Seal the cleaning opening on top of a hydraulic oil tank. The lid is a flat steel disc, and it closes on a flat welded ring of 420 mm outside and 320 mm inside diameter. Eight M10 bolts on a 380 mm circle, centred on the opening, pull the two together. Mineral oil splashes the seal from below, while mine water and grit lie on it from above. The tank breathes, so there is no lasting pressure. The lid comes off for cleaning and goes back on underground. 25 seals are needed a year.

Mineral oil calls for nitrile rubber, and with no pressure to hold, a flat gasket is enough. It is cut from sheet, which needs no mould.

It covers the whole ring, 420 by 320 mm, so the lid lies evenly and grit can't collect in a gap at the rim. The eight holes are 11 mm, and the bolts hold the gasket in place once the lid is on.

I choose 3 mm sheet, to be tightened to 2.5 mm. That squeeze of 17% lets the rubber follow a painted, welded ring that is not quite flat. The bolts stand 145 mm apart, so thinner sheet would have less to give where the ring dips between them.

The model, in FreeCAD:

```python
"""Hatch gasket."""

import math
import FreeCAD as App
import Part
from FreeCAD import Vector

CLEAR = {4: 4.5, 6: 6.6, 8: 9, 10: 11, 12: 13.5, 16: 17.5, 20: 22, 24: 25}
GASKET = 3
HATCH_D = 320
HATCH_OD = 420
HATCH_BOLTS = (190, 8)


def polar(r, degrees, centre=(0, 0)):
    return centre[0] + r * math.cos(math.radians(degrees)), centre[1] + r * math.sin(math.radians(degrees))


def ring(r, count, start=0, centre=(0, 0)):
    return [polar(r, start + 360 * k / count, centre) for k in range(count)]


def holes(shape, d, *centres):
    return shape.cut([Part.makeCylinder(d / 2, GASKET + 2, Vector(x, y, -1)) for x, y in centres])


def tube(od, bore, length):
    return holes(Part.makeCylinder(od / 2, length), bore, (0, 0))


gasket = tube(HATCH_OD, HATCH_D, GASKET)
gasket = holes(gasket, CLEAR[10], *ring(*HATCH_BOLTS))

result = gasket
Part.show(result)
```
